- Carries the sprung latch that keeps a drone's battery in its guides.
- Datum: on the flat top of a frame member, right below the latch's pivot; x points away from the battery's catch edge.
- Frame: M4 threads at x = 0 and 9 mm.
- Latch: 13.5 mm wide, on an M5 bolt 14 mm above the frame. At rest its heel stands at x = −10 to −6, 3 mm above the frame. Pressed by 18°, its underside must stop at x = 28, again at 3 mm.
- Spring: 8 mm outside, 17 mm long as fitted, upright at x = 19, its foot 1.5 mm above the frame. It must not wander.
- Load: 110 N upward at the pivot if the aircraft tips over.
- Spray and washing; 2,000 a year.

The latch needs a floor to stop on and a wall on each side for its bolt. A channel gives all three, so I saw 38 mm from a 6063-T6 profile, 20 × 20 mm with 3 mm walls.

The inside is 14 mm wide and leaves 0.5 mm for the latch. The floor's upper face lies 3 mm above the frame, just where heel and tail must stop. The channel runs from x = −10 to 28 to reach both.

A 5.1 mm hole crosses both walls for the pivot. At 110 N its bearing stress is 110 / (2 × 3 × 5) = 4 MPa. Two 4.5 mm holes in the floor take the frame screws.

A round seat, 8.5 mm across, is sunk 1.5 mm into the floor to keep the spring's foot in place. After drilling the piece is tumbled and anodised.

CAD program (CadQuery, mm):

```python
"""Latch base. A channel along x."""

import cadquery as cq

CLEAR = {3: 3.4, 4: 4.5, 5: 5.5, 6: 6.6, 8: 8.1}
LATCH_PIVOT_Z = 14
LATCH_BASE, LATCH_WALL, LATCH_SPAN, LATCH_SCREW_Y = (20, 20), 3, (-10, 28), (0, 9)
LATCH_SPRING_Y = 19
LATCH_SPRING = (8, 1, 17, 22)

LATCH_SPRING_Z = LATCH_WALL - 1.5

width, height = LATCH_BASE
length = LATCH_SPAN[1] - LATCH_SPAN[0]
floor = cq.Workplane("XY", origin=(0, 0, LATCH_WALL))
side = cq.Workplane("XZ", origin=(0, -width / 2, LATCH_PIVOT_Z))

base = (
    cq.Workplane("YZ", origin=(LATCH_SPAN[0], 0, 0))
    .polyline([
        (-width / 2, 0),
        (width / 2, 0),
        (width / 2, height),
        (width / 2 - LATCH_WALL, height),
        (width / 2 - LATCH_WALL, LATCH_WALL),
        (LATCH_WALL - width / 2, LATCH_WALL),
        (LATCH_WALL - width / 2, height),
        (-width / 2, height),
    ])
    .close()
    .extrude(length)
    # screw holes
    .copyWorkplane(floor)
    .pushPoints([(x, 0) for x in LATCH_SCREW_Y])
    .hole(CLEAR[4])
    # spring seat
    .copyWorkplane(floor)
    .pushPoints([(LATCH_SPRING_Y, 0)])
    .hole(LATCH_SPRING[0] + 0.5, LATCH_WALL - LATCH_SPRING_Z)
    # pivot hole through both walls
    .copyWorkplane(side)
    .pushPoints([(0, 0)])
    .hole(5.1, width + 1)
)

result = base
```
